- Dims a xenon beam by turning in front of a light guide, from full light to dark, without changing the lamp's current.
- Datum: the servo's axis. The guide's 6 mm bore is centred 23.85 from it.
- The servo turns 180° at 400°/s, with 0.07 Nm continuous.
- Its horn has two M2 threads, 4 mm each side of the axis, under insulating washers 1 mm thick. At full light they line up with the guide.
- Room: 40 mm radius; another part stands 5.5 mm in front of the washers' faces. The tips of its two M3 screws come to 3 mm from those faces, at 20 and 32.5 mm from the axis.
- Heat: filtered light of a 180 W lamp.
- 400 a year.

Full light needs a gap wider than the 6 mm bore, and dark needs solid metal over it. I cut a curved slot on the 23.85 mm radius that narrows evenly from 9 to 1 mm over 165°. The last 15° is solid: 6.2 mm along the arc, against the bore's 3 mm radius, so the guide is fully covered.

Stainless 304, 1 mm thick, stands the warm beam without paint. At 62 mm diameter there is 2.6 mm of rim outside the slot's widest part. With 1 mm of sheet, 4.5 mm stays free in front for the screw heads, and the disc passes the tips of the other part's screws with 2 mm to spare.

The disc weighs about 21 g. Stopping it from 400°/s in 0.05 s takes under 2 mNm, so the servo hardly notices it. A laser cuts the slot, outline and two 2.4 mm screw holes in one go, and nothing needs bending.

The part in OpenSCAD (millimetres):

```openscad
// Dimmer disc. Its slot, which widens from 1 mm to the full beam, passes before the light guide's port; drawn fully open, with the port on +x.

$fn = 192;

SIDES = [1, -1];
CLEAR_2 = 2.4;

turret_spot = [-12, 84];
lamp_circle = 25;
port_spot = turret_spot + [0, lamp_circle];
dimmer_spot = [8, 96];
dimmer_d = 62;
dimmer_t = 1;
dimmer_range = 180;
horn_screws = [for (s = SIDES) [s * 4, 0]];

radius = norm(port_spot - dimmer_spot);
steps = 8;
arc_steps = 48;

function polar(radius, angle) = radius * [cos(angle), sin(angle)];

function edge(s) = [
    for (k = [0:steps])
        polar(radius + s * (4.5 - 4 * k / steps), -(dimmer_range - 15) * k / steps)
];

function turned(v, angle) = [
    v.x * cos(angle) - v.y * sin(angle),
    v.x * sin(angle) + v.y * cos(angle)
];

// Arc from a through b to c, without its last point
function arc(a, b, c) =
    let (
        half = atan2(cross(b - a, c - b), (b - a) * (c - b)),
        centre = (a + c) / 2 + turned(c - a, 90) / 2 * cos(half) / sin(half)
    )
    [for (i = [0:arc_steps - 1]) centre + turned(a - centre, 2 * half * i / arc_steps)];

module slot() {
    outer = edge(1);
    inner = edge(-1);
    polygon([
        for (k = [0:2:steps - 2]) each arc(outer[k], outer[k + 1], outer[k + 2]),
        outer[steps],
        for (k = [steps:-2:2]) each arc(inner[k], inner[k - 1], inner[k - 2]),
        each arc(inner[0], [radius, 4.5], outer[0])
    ]);
}

module dimmer() {
    linear_extrude(dimmer_t)
        difference() {
            circle(d = dimmer_d);
            slot();
            for (p = horn_screws)
                translate(p)
                    circle(d = CLEAR_2);
        }
}

dimmer();
```
